Each track of a throwable robot is driven through one spur stage. This is the large gear, on the wheel's shaft.

- Shaft 12 mm, with a tolerance ring 12 × 13 × 5 on it, which carries the gear and slips at 2.5 N m to protect the motor.
- Datum: the side toward the hull, z outboard. A circlip, 15 across, ends at z = 0; a shaft collar of 10 radius starts at z = 5.
- Pinion: steel, 25 teeth, module 0.8, 20 degrees, 28 mm away.
- Ratio 1.8 to 1, both directions, 160 rpm.
- Free room: radius 19.5, z = -1.3 to 7.1.
- Greased and closed in, -40 to 55 °C.
- The robot is short of mass allowance, so each gram counts.
- 600 a year.

The ratio asks for 45 teeth, which puts the pitch circle at 36 mm and the tips at 37.6, inside the room.

The ring's slip limits the tooth force to 2.5 N m / 18 mm = 139 N. Over 5 mm of width, with a form factor of 0.40, that bends the teeth with 139 / (5 × 0.8 × 0.40) = 87 MPa. 7075-T6 bears this with ease at about a third of steel's weight, so the gear is aluminium, anodised against wear.

It is turned, then hobbed. The width of 5 fills the space between circlip and collar. A recess from the hull side, between 9 and 15 mm radius, leaves a 1.5 web. The rim keeps 2 mm under the tooth roots.

The 13 mm bore keeps a 2.5 mm wall round the tolerance ring, and a lead-in at each end lets the ring enter without scraping.

The part in CadQuery (millimetres):

```python
"""Drive gear. Sits on a tolerance ring, which slips at 2.5 N m: the gear head then has 1.4 N m and 150 N, and the teeth 87 MPa"""

import math
import cadquery as cq

MODULE = 0.8
GEAR_TEETH = 45
BACKLASH = 0.06
AXLE_D = 12
GEAR_W = 5
GEAR_BORE = AXLE_D + 1
LEAD = 0.3


def gear_outline(teeth):
    """Involute teeth of 20 degrees; the first lies on u."""
    pitch = MODULE * teeth / 2
    base, tip, root = pitch * math.cos(math.radians(20)), pitch + MODULE, pitch - 1.25 * MODULE
    involute = lambda r: math.sqrt((r / base) ** 2 - 1) - math.acos(base / r)
    half = lambda r: (math.pi * MODULE / 2 - BACKLASH) / (2 * pitch) + involute(pitch) - involute(max(r, base))
    at = lambda r, a: (r * math.cos(a), r * math.sin(a))
    foot, middle = root + 0.35 * MODULE, pitch - 0.2 * MODULE
    toe = half(foot) + 0.22 * MODULE / root
    wp = cq.Workplane("XY").moveTo(*at(root, -toe))
    for k in range(teeth):
        a, b = (2 * math.pi * n / teeth for n in (k, k + 1))
        wp = (
            wp.lineTo(*at(foot, a - half(foot)))
            .threePointArc(at(middle, a - half(middle)), at(tip, a - half(tip)))
            .lineTo(*at(tip, a + half(tip)))
            .threePointArc(at(middle, a + half(middle)), at(foot, a + half(foot)))
            .lineTo(*at(root, a + toe))
            .lineTo(*at(root, b - toe))
        )
    return wp.close()


GEAR_RECESS, GEAR_WEB = (9, 15), 1.5

bore = cq.Workplane("XY").circle(GEAR_BORE / 2).extrude(GEAR_W)
recess = (
    cq.Workplane("XY")
    .circle(GEAR_RECESS[1])
    .circle(GEAR_RECESS[0])
    .extrude(GEAR_W - GEAR_WEB)
)

result = (
    gear_outline(GEAR_TEETH)
    .extrude(GEAR_W)
    .cut(bore)
    # lead-in at both ends of the bore
    .faces("<Z or >Z")
    .edges(cq.selectors.BoxSelector((-1, -1, -1), (1, 1, GEAR_W + 1)))
    .chamfer(LEAD)
    .cut(recess)
)
```
